- Seals a power receptacle to the top of a motor's connector box.
- Datum: the receptacle's axis, on the box's flat top.
- Receptacle: flange 41 mm square; round back 32 mm across, passing down through the part; four M3 screws on a 31.75 mm square.
- Box top: 41.3 mm square outside. Its opening is a cross 36.5 mm long each way, its arms 25.4 mm wide, with a post for a blind M3 thread in each corner.
- The gap between flange and box is to be 0.85 mm when screwed down.
- IP67 against coolant and oil, up to about 100 °C.
- No motion, apart from pushing and turning the plug.
- 10,000 are needed a year.

The sealing faces are flat and parallel, so a flat gasket does, cut from FKM sheet with a steel-rule die. No mould is needed. FKM resists the coolant and oil at 100 °C.

The sheet is 1 mm thick and closes to 0.85 mm, a squeeze of 15 percent.

On the middle of each side the box's wall is only 2.4 mm wide. I therefore bring the gasket out to 41.15 mm square, just inside the box's edge, so that it covers 2.3 mm of that wall. The corners have a 3 mm radius.

The middle hole is 32.5 mm, 0.25 mm clear of the receptacle's back all round, which also centres the gasket during assembly. The screw holes are 3.2 mm, close round the M3 threads. The narrowest seal is here: coolant that creeps in under a screw's head has only 1.6 mm of post to cross between the hole and the box's opening. The screw presses hardest at this place, but a larger hole would narrow the seal further.

CAD program (OpenSCAD, mm):

```openscad
// Power gasket.

$fn = 96;
eps = 0.01;

GASKET_T = 1;
POWER_HOLES = 31.75;
POWER_BACK_D = 32;

holes = POWER_HOLES;
bore = POWER_BACK_D;

module rounded_square(size, r) {
    offset(r) square(size - 2 * r, center = true);
}

module gasket() {
    linear_extrude(GASKET_T)
        difference() {
            rounded_square(holes + 9.4, 3);
            circle(bore / 2 + 0.25);
            for (x = [-1, 1], y = [-1, 1])
                translate([x * holes / 2, y * holes / 2])
                    circle(d = 3.2);
        }
}

gasket();
```
